- Purpose: a fixed, airtight guide through which a pipette's piston slides. Any leak spoils the volume.
- Piston: ground steel, 1.62 mm, pointed to 1.2 mm. It enters from above and strokes up to 13 mm. Friction must stay low, as the thumb works it for hours.
- Seat in the shaft, heights from its floor: 4.25 mm bore, opening to 4.55 mm at height 1.25; there a ledge leads to a 5.2 mm bore. A 2.5 mm air channel leaves through the floor.
- An O-ring 2.5 × 1 mm lies in the 4.25 mm bore and seals the part to the shaft; squeeze it 15 to 25%.
- A spring-loaded sleeve presses down at height 2.05 with 3.7 to 5.7 N.
- The seal comes out for cleaning. It meets sample vapour and ethanol, and steam at 121 °C.
- 50,000 a year, one in each pipette.

PTFE slides on ground steel without grease and bears vapour and steam. It cannot be injection moulded, so the bush is turned from rod.

- **Lip:** only 0.3 mm long, for low friction. It is bored 1.55 mm to H11, which allows up to 1.61. The 1.62 mm piston is tight throughout, so an ordinary drilled bore will do.
- **Relief:** above the lip the bore is 1.7 mm and does not rub.
- **Body:** 2.65 mm outside. It leaves (4.25 − 2.65)/2 = 0.8 mm for the 1 mm cord, a squeeze of 20%. The O-ring also presses the thin wall inward, and keeps the lip on the piston as PTFE creeps.
- **Flange:** 5 mm across and 0.8 mm thick. It rests on the ledge and closes the O-ring's groove. The spring's 5.7 N on 3.4 mm² is 1.7 MPa.
- **Mouth:** a 60° funnel, 2.6 mm wide, catches the piston's point.

The model, in build123d:

```python
"""Piston seal."""

from math import radians, tan
from build123d import *

BUSH_D, BUSH_L, BUSH_FLANGE_D, BUSH_FLANGE_T, BUSH_BORE, BUSH_LAND, BUSH_RELIEF = 2.65, 1.25, 5, 0.8, 1.55, 0.3, 1.7


def turn(*points, mode=Mode.ADD):
    """Revolves an outline of (diameter, height) about z."""
    with BuildSketch(Plane.XZ) as outline:
        Polygon(*[(d / 2, h) for d, h in points], align=None)
    revolve(outline.sketch, Axis.Z, mode=mode)


top, mouth = BUSH_L + BUSH_FLANGE_T, BUSH_RELIEF + 2 * BUSH_FLANGE_T * tan(radians(30))
with BuildPart() as seal:
    turn((BUSH_BORE, 0), (BUSH_D, 0), (BUSH_D, BUSH_L), (BUSH_FLANGE_D, BUSH_L), (BUSH_FLANGE_D, top), (mouth, top),
         (BUSH_RELIEF, BUSH_L), (BUSH_RELIEF, BUSH_LAND), (BUSH_BORE, BUSH_LAND))

result = seal.part
```
